The safety clutch of a toy's drive needs a spindle to hold it together. A spring presses a loose wheel against ribs on a pinion, and the wheel rattles over them when a child holds the toy.

Datum is the plane where wheel and pinion meet, positive to the left. The pinion has a 1.94 mm bore, lies from −5.2 to 0 and must be fixed to the spindle. The wheel lies from 0 to 2.1 mm, and its 3.1 mm bore turns on the spindle. The spring is 3.7 mm inside and 4.4 mm outside. It must be held at 3.6 mm length, where it pushes with about 2.8 N.

The spindle turns in 2.1 mm blind holes in the case, from −5.3 to −8.9 and from 9.1 to 11.3 mm. From 6.8 to 9.0 mm another gear's rim passes 1.4 mm from the axis.

Greased, and 200,000 a year.

One piece of steel can be bearing, spring stop and length gauge. It is 20 mm long, with 2 mm ends that run in the case.

In the middle a 3 mm barrel, 5.7 mm long, carries wheel and spring. Its right end is a shoulder on the datum plane. The pinion is pressed on until it meets that shoulder, so the spring's length is right without measuring. The pinion's seat is knurled for grip.

At the barrel's other end a collar 4.6 mm across backs the full width of the spring. It is only 0.7 mm thick and ends at 6.4 mm, 0.4 mm before the passing gear. Beyond it the spindle is back at 2 mm, which clears that rim by 0.4 mm.

Steps this small suit cold heading: a few blows draw down the ends of a wire slug and upset the collar, with no chips. Turning would waste most of the bar. The ends are chamfered 0.3 mm to find their holes.

The model, in CadQuery:

```python
"""Clutch spindle. Z points left from the middle of its length, so the brief's datum plane lies at Z = -1.2."""

import cadquery as cq

PIN_D = 2
PIN_LENGTH = 20
CLUTCH_LEVELS = (-6.4, -2.7, -1.2, 0.9, 4.5, 5.2)  # pinion, ratchet disc, wheel, spring, collar
SPINDLE_BARREL_D, SPINDLE_COLLAR_D, SPINDLE_CHAMFER = 3, 4.6, 0.3


def spindle_profile():
    """Half the clutch spindle, as (radius, level): a pin with a barrel for wheel and spring, and a collar. The knurl under the pinion is not drawn."""
    shank, end, barrel, collar = PIN_D / 2, PIN_LENGTH / 2, SPINDLE_BARREL_D / 2, SPINDLE_COLLAR_D / 2
    _, _, stop, _, face, back = CLUTCH_LEVELS
    return [
        (0, -end), (shank - SPINDLE_CHAMFER, -end), (shank, SPINDLE_CHAMFER - end), (shank, stop), (barrel, stop), (barrel, face),
        (collar, face), (collar, back), (shank, back), (shank, end - SPINDLE_CHAMFER), (shank - SPINDLE_CHAMFER, end), (0, end),
    ]


result = cq.Workplane("XZ").polyline(spindle_profile()).close().revolve(360, (0, 0), (0, 1))
```
